Users of our drone take the propellers off by hand to pack it. This part stays on the propeller and screws onto the motor. It is for the four motors that turn anticlockwise from above, 400 a year.

Datum: the face of the shaft's collar, 10 mm across. Above it stands an M5 right-hand stud, 9.5 mm long, relieved to 3.9 mm over its first 1.5 mm. The flat top of the motor's bell lies 6 mm below the datum, and the bell's neck, 11 mm across, rises from it to 1 mm below the datum. The propeller's underside must stay at least 10 mm above the flat top.

The propeller is 5.4 mm thick, with a 7 mm bore and two 3.2 mm holes 12 mm apart. Two M3 × 12 screws come down through a 2 mm cap and the propeller. They must not touch the collar.

At full throttle it passes 0.47 N·m and 23 N of lift at 6,300 rpm. Propeller and hub are balanced together, so the fit must not shift.

Nearly everything here is round about one axis and has to run true at 6,300 rpm, so it is turned from 6061-T6 with flange, pilot and thread on one centre.

The flange is 18 mm across and 6 mm thick. That puts the propeller 12 mm above the bell's flat top. The M3 × 12 screws lose 7.4 mm to cap and propeller, so 4.6 mm engages in the aluminium, about 1.5 diameters, and their tips stop 1.4 mm short of the collar.

A pilot of 6.96 mm, 4 mm high, centres the 7 mm bore. The screws then only clamp and drive: 0.47 N·m over 12 mm is 39 N on each.

The M5 thread runs through the full 10 mm, so the whole stud is used and the flange seats on the collar. A lead-in at the mouth helps the user start it by hand. Right-hand thread suits an anticlockwise motor, because the drive tightens it.

The part in FreeCAD (millimetres):

```python
"""Propeller hub. Threaded to suit its stud. It stays screwed to its propeller, and the two are balanced as one."""

import FreeCAD as App
import Part
from FreeCAD import Vector

Z = Vector(0, 0, 1)
at_z = lambda spots, z: [Vector(x, y, z) for x, y in spots]
LEAD_IN = 0.4
FLANGE_D = 18
FLANGE_T = 6
PROP_PILOT = (7, 4)
STUD_D = 5
PROP_HOLES = [(-6, 0), (6, 0)]  # two M3, 12 mm apart


def holes(body, spots, way, d, depth):
    return body.cut([Part.makeCylinder(d / 2, depth, p, way) for p in spots])


def lead_in(body, spots, way, d):
    """A chamfer on the mouths of holes."""
    return body.cut([Part.makeCone(d / 2 + LEAD_IN, d / 2 - LEAD_IN, 2 * LEAD_IN, p, way) for p in spots])


hub = Part.makeCylinder(FLANGE_D / 2, FLANGE_T)
hub = hub.fuse(Part.makeCylinder(PROP_PILOT[0] / 2 - 0.02, FLANGE_T + PROP_PILOT[1])).removeSplitter()
top = [e for e in hub.Edges if abs(e.CenterOfMass.z - (FLANGE_T + PROP_PILOT[1])) < 1e-4]
hub = hub.makeChamfer(0.3, top)
hub = holes(hub, [Vector(0, 0, 0)], Z, STUD_D, FLANGE_T + PROP_PILOT[1])
hub = lead_in(hub, [Vector(0, 0, 0)], Z, STUD_D)
hub = holes(hub, at_z(PROP_HOLES, 0), Z, 3, FLANGE_T)

result = hub
Part.show(result)
```
